- Cushions the end stop of a robot's shoulder; one on each side of a cast lug.
- Datum: the joint axis and the floor of a ring-shaped recess in the arm.
- Recess: radius 74 to 94.5 mm, with 2 mm fillets at the floor. The lug fills 10° of it.
- A steel stop, 51° long, sweeps the recess at radius 76.5 to 92.5 mm, from 2 to 42 mm above the floor.
- The joint travels 170°. Contact must come 2° beyond each end.
- Other parts pass 32 mm above the floor inside radius 76 mm, and 34 mm above it further out.
- Worst blow: arm and load of about 58 kg m² at 169°/s, some 250 J, before what the motor adds.
- Grease may reach it. 600 a year.

The angles settle the length: (360 − 170 − 4 − 51 − 10) / 2 = 62.5° for each buffer. The section is free. I take 16 mm radially, from 76 to 92 mm, and 30 mm high. That meets nearly the whole width of the stop and 28 mm of its height, and leaves at least 2 mm on each side for the material to swell when squeezed.

The volume is 16 × 30 × 91.6 mm = 44 cm³, so 250 J comes to 5.7 J/cm³. That is a hard blow, so I choose a stiff polyurethane of 70 Shore D and treat the buffer as a crash part, renewed after a full-speed hit. A stop test has to confirm it.

It is a plain arc milled from sheet and glued against the lug, with no holes to start a tear.

The part in CadQuery (millimetres):

```python
"""Shoulder buffer."""

import cadquery as cq

LIMITS = {1: (-165, 165), 2: (-70, 100), 3: (-80, 80), 4: (-150, 150), 5: (-110, 110), 6: (-360, 360)}

PCD = {1: 208, 2: 170, 3: 146, 4: 138, 5: 70, 6: 70}
OVERRUN = {1: 1, 2: 2, 3: 2}  # degrees from the end of a range to its buffer
LUG_ARC = 10
BUFFER_W, BUFFER_T = 16, 30  # a polyurethane arc lies on each side of each lug, and is renewed after a crash
SEGMENT_ARC = 51


def sector(r, wide, high, arc):
    return (
        cq.Workplane("XZ")
        .moveTo(r, high / 2)
        .rect(wide, high)
        .revolve(arc, (0, 0, 0), (0, 1, 0))
    )


def buffer_size(n):
    """Two of them fill what the range, the lug and the segment leave of the circle."""
    low, high = LIMITS[n]
    return PCD[n] / 2 - 1, BUFFER_W, BUFFER_T, (360 - (high - low) - 2 * OVERRUN[n] - SEGMENT_ARC - LUG_ARC) / 2


n = 2

result = sector(*buffer_size(n))
```
